Three sensors in a drone's camera head must look the same way, so that the measured distance belongs to what the picture shows. This part is the head's front and holds them. From the head's centre (x across, z up), the thermal imager has a 13.9 mm barrel at x = -11, z = -7, and the daylight camera a 15.9 mm barrel at x = 8.5, z = -7; both barrels are 8 mm long, and the camera bodies start at the joint with the housing. The rangefinder is a block 25.9 × 11.9 mm with 2.2 mm corners at x = 0, z = 11. The housing behind is 50 × 48 mm with 11 mm corners, and its room is 44 mm high. One M2 screw each from above and below, 3.3 mm behind the joint, holds the two together. Together the sensors weigh 49 g. Expect rain and grit; 150 a year are wanted.

One rigid plate keeps the sensors parallel once they are set, so I mill the face from 6061-T6, with all three openings cut in one set-up, and glue them into it. The openings alone don't aim them: 0.1 mm of play over 4 mm of bore lets a barrel tilt by up to 1.4°, which is 2.5 m at 100 m. So while the glue is wet, all three are aimed at one small target at least 100 m away, centred in both pictures and read by the rangefinder, and a fixture holds them until it has set. The plate also draws their heat to the outside.

The part is 10 mm deep and follows the housing's outline, with a 2.5 mm chamfer in front. A room, 4 mm deep, is milled from behind. Of the 6 mm that remain, 4 guide the barrels in bores of 14 and 16 mm; the rangefinder sits in a 26 × 12 mm window. About 4 mm of metal is left between the openings.

The lenses lie in a common recess, 43 × 22 mm and 1.5 mm deep, and 0.5 mm below its floor, so a knock meets the rim and not the glass.

Two tabs reach 6 mm into the housing, 12 mm wide and 3.4 mm thick, with 0.05 mm of play. They centre the face in height and take the two M2 screws, so none shows in front. But these screws run across the joint and don't press it shut, and bare metal on metal would let the rain in. So I seal it with a thin, unbroken bead of neutral-cure silicone, laid all round before the face is pushed home; the screws keep the face in place while it cures. They enter behind that bead, so each gets a dab of the same silicone under its head.

CAD program (CadQuery, mm):

```python
"""Camera face."""

import cadquery as cq

SIDES = (1, -1)
GLUE = 0.05  # play of the tabs in the housing's room
HEAD_W = 50
HEAD_H = 48
HEAD_R = 11
HEAD_FRONT = -27
HEAD_SEAM = -17  # the joint with the housing, sealed with a bead of neutral-cure silicone
HEAD_EDGE = 2.5
HEAD_ROOM = (-23, 17, 22, 7)  # x from, x to, half height, corner radius
HEAD_FACE_T, HEAD_LIP, HEAD_TAB = 4, 6, (12, 3.4)
THERMAL, DAYLIGHT = (-11, -7, 14), (8.5, -7, 16)  # x, z and diameter of the two lenses
LENS_RECESS, FINDER, FINDER_Z = (43, 22, 1.5), (26, 12), 11
FINDER_RECESS, FINDER_SET = [(20, 5, 2.2), (16, 19.5, 2.2)], 0.6  # x, z; mirrored


def both_sides(half):
    """An outline from its +x half."""
    return [*half, *((-p[0], *p[1:]) for p in reversed(half))]


def head_room(y, depth, inset=0):
    x0, x1, half, r = HEAD_ROOM
    return (
        cq.Workplane("XZ", origin=((x0 + x1) / 2, y, 0))
        .rect(x1 - x0 - 2 * inset, 2 * (half - inset))
        .extrude(depth)
        .edges("|Y")
        .fillet(r - inset)
    )


seam = cq.Workplane("XZ", origin=(0, HEAD_SEAM, 0))
front = cq.Workplane("XZ", origin=(0, HEAD_FRONT, 0))

face = (
    seam.rect(HEAD_W, HEAD_H)
    .extrude(HEAD_SEAM - HEAD_FRONT)
    .edges("|Y")
    .fillet(HEAD_R)
    .faces("<Y")
    .edges()
    .chamfer(HEAD_EDGE)
)

# tabs that locate it and take its screws
tabs = (
    seam.pushPoints([(0, side * (HEAD_ROOM[2] - GLUE - HEAD_TAB[1] / 2)) for side in SIDES])
    .rect(*HEAD_TAB)
    .extrude(-HEAD_LIP)
)
face = face.union(tabs)
face = face.cut(head_room(HEAD_SEAM, HEAD_SEAM - HEAD_FRONT - HEAD_FACE_T - 2, HEAD_TAB[1] + GLUE))

lens_recess = (
    front.center((THERMAL[0] + DAYLIGHT[0]) / 2 + 1, THERMAL[1])
    .slot2D(*LENS_RECESS[:2])
    .extrude(-LENS_RECESS[2])
)
finder_recess = (
    front.polyline([p[:2] for p in both_sides(FINDER_RECESS)])
    .close()
    .extrude(-FINDER_SET)
    .edges("|Y")
    .fillet(FINDER_RECESS[0][2])
)
face = face.cut(lens_recess).cut(finder_recess)

for x, z, d in (THERMAL, DAYLIGHT):
    face = face.cut(front.moveTo(x, z).circle(d / 2).extrude(HEAD_FRONT - HEAD_SEAM))
finder = (
    front.moveTo(0, FINDER_Z)
    .rect(*FINDER)
    .extrude(HEAD_FRONT - HEAD_SEAM)
    .edges("|Y")
    .fillet(2.2)
)
face = face.cut(finder)

screws = (
    cq.Workplane("XY", origin=(0, HEAD_SEAM + HEAD_LIP / 2 + 0.3, 0))
    .circle(2 / 2)
    .extrude(HEAD_H / 2, both=True)
)
face = face.cut(screws)

result = face
```
